- Insulates a motor's copper from the steel of its stator slot.
- Datum: the stator's axis. The slot runs from 47 to 63.5 mm out. It is 4.0 mm wide at its inner end and 6.9 mm at the bottom, with 1.5 mm corner radii there. Between the inner end and the stator's bore, two steel lips leave a mouth 2 mm wide and 1 mm deep. The steel is 95 mm long with sharp punched ends.
- The slot holds 60 enamelled wires of 0.8 mm, drawn in from the inner end. A separate strip then closes that end and laps 5 mm down inside this part.
- 165 V from an inverter; winding temperature up to 155 °C; dipped in resin afterwards.
- 36 slots to a motor, 216,000 a year.

The part has to be thin, tough against punched edges and good for 155 °C, so I take aramid card of 0.3 mm. It takes about 13 % of the slot's area and leaves the rest for wire. A steel-rule die cuts the blank, which is then folded; no moulded part would be as thin.

The section is a U that lies against both flanks and the bottom. Its folds have the slot's own 1.5 mm radius, so the card seats in the corners and doesn't bridge them. The legs run right up to the inner end of the slot. That covers the flanks while the coils are drawn in, and gives the closing strip its full 5 mm of lap. The lips of the mouth stay bare, so the blades of the drawing-in tool must cover them until the wires are past.

It is 101 mm long, so 3 mm stands out at each end. There the wires bend over the sharp edge of the steel, and the surplus keeps them off it.

The model, in CadQuery:

```python
"""Slot liner."""

from math import cos, radians, tan
import cadquery as cq

SHEET = 0.5
SHEETS = 190  # steel sheets at their nominal gauge; the stack's length is held within 0.3
CORE_LENGTH = SHEETS * SHEET
SLOTS = 36
SLOT_TOP_R, SLOT_BOTTOM_R, SLOT_CORNER_R = 47, 63.5, 1.5
TOOTH_W = 4.2
PAPER_T = 0.3  # thickness of the card
LINER_OVERHANG = 3


def slot_half_width(r, inset=0):
    half = radians(180 / SLOTS)
    return r * tan(half) - (TOOTH_W / 2 + inset) / cos(half)


def slot_corners(inset=0, top=SLOT_TOP_R, bottom=None):
    """A slot on +X, between teeth with parallel flanks."""
    bottom = bottom or SLOT_BOTTOM_R - inset
    return [
        (top, -slot_half_width(top, inset)),
        (bottom, -slot_half_width(bottom, inset)),
        (bottom, slot_half_width(bottom, inset)),
        (top, slot_half_width(top, inset)),
    ]


def slot_body(length, inset=0, top=SLOT_TOP_R):
    return (
        cq.Workplane("XY")
        .polyline(slot_corners(inset, top))
        .close()
        .extrude(length)
        .edges("|Z and >X")
        .fillet(SLOT_CORNER_R - inset)
    )


LINER_L = CORE_LENGTH + 2 * LINER_OVERHANG

liner = slot_body(LINER_L).cut(slot_body(LINER_L, PAPER_T))

result = liner
```
